This piece supports the front of a removable wing on the fuselage frame of a small drone and centres the wing as it slides home. The datum is the aircraft's centreline, at the middle of the frame's tabs.

Two upright frame sides, 2 mm thick, have their outer faces at ±45 mm. Each has a tab 10 mm long and 6 mm high, flush with the seat's top. Two wing ribs, 3 mm thick, have their inner faces at ±34.5 mm. Their flat undersides rest on this piece. Below that level each rib has a foot, whose rear end stops 14 mm ahead of the datum. The wing is set down 8 mm too far forward and then slides aft, perhaps a few millimetres off centre.

In a hard pitch command each rib presses down with up to 70 N. Keep within 30 mm ahead of the datum. Dry interior, glued frame, 300 a year.

The tabs are 6 mm high and flush with the top, so 6 mm plywood fills them exactly. It is cut on the laser in one outline, with no tooling.

The plate is 90 mm wide and 24 mm long, with a 10.2 mm notch at each end for the tabs. Its front edge lies 12 mm ahead of the datum, 2 mm short of the ribs' feet, so it never stops the wing.

Two horns reach 11 mm further forward and do the centring. Their outer faces stand at ±34.3 mm, 0.2 mm inside the ribs. The front 6 mm of each horn tapers inward by 3.8 mm, which catches a wing set down off centre and guides it in as it slides.

A 66 x 12 mm window saves weight and leaves 6 mm rails. It ends at ±33 mm, so the plywood is solid under each rib, and the 70 N has only a few millimetres to go to the frame side.

The model, in build123d:

```python
"""Front wing seat.

y runs aft; the middle of the frame's tabs, the brief's datum, lies at y = 96.
"""

from build123d import *

PLY, THIN_PLY, SEAT_PLY = 3, 2, 6
PLAY = 0.2  # glue gap in plywood and foam, across
BLIND_NUTS = {3: (9, 4.4, 2), 5: (14, 6.5, 6)}  # flange, barrel, barrel's length
FRAME_X = 45
SEAT_Y, SEAT_TAB = (96, 168), 10
GUIDE = (11, 6, 3.8)  # a horn of the front wing seat, which centres the root ribs: reach, and its taper along and across
WING_SCREW = (26, 186)
ROOT_RIB_X = 36


def both(outline):
    """A plan outline from its left half."""
    return [*outline, *((-x, y) for x, y in reversed(outline))]


def seat_outlines(grow=0.0):
    """Left halves of the front and the rear wing seat."""
    x, (front, rear) = FRAME_X + grow, SEAT_Y
    return ([(x, front - 12 - grow), (x, front + 12 + grow)],
            [(x, rear - 11 - grow), (x, rear + 11 + grow), (36 + grow, 198 + grow)])


def windows(*boxes, corner=6):
    """Lightening holes (from, to, from, to) in the open sketch."""
    for u0, u1, v0, v1 in boxes:
        with Locations(((u0 + u1) / 2, (v0 + v1) / 2)):
            RectangleRounded(u1 - u0, v1 - v0, corner, mode=Mode.SUBTRACT)


def nut_holes(places, size=3):
    with Locations(*places):
        Circle((BLIND_NUTS[size][1] + 0.1) / 2, mode=Mode.SUBTRACT)


k = 0

with BuildPart() as plate:
    with BuildSketch():
        Polygon(*both(seat_outlines()[k]), align=None)
        with Locations(*((side * FRAME_X, SEAT_Y[k]) for side in (1, -1))):
            Rectangle(2 * THIN_PLY, SEAT_TAB + PLAY, mode=Mode.SUBTRACT)
        if k:
            nut_holes([(side * WING_SCREW[0], WING_SCREW[1]) for side in (1, -1)], 5)
            windows((-13, 13, 166, 189))
        else:
            (reach, along, inward), x, (_, edge) = GUIDE, ROOT_RIB_X - PLY / 2 - PLAY, seat_outlines()[0][0]
            Polygon((x - 12, edge), (x - 9, edge - reach), (x - inward, edge - reach), (x, edge - reach + along), (x, edge), align=None)
            mirror(about=Plane.YZ)
            windows((-33, 33, SEAT_Y[0] - 6, SEAT_Y[0] + 6), corner=4)
    extrude(amount=SEAT_PLY)

result = plate.part
```
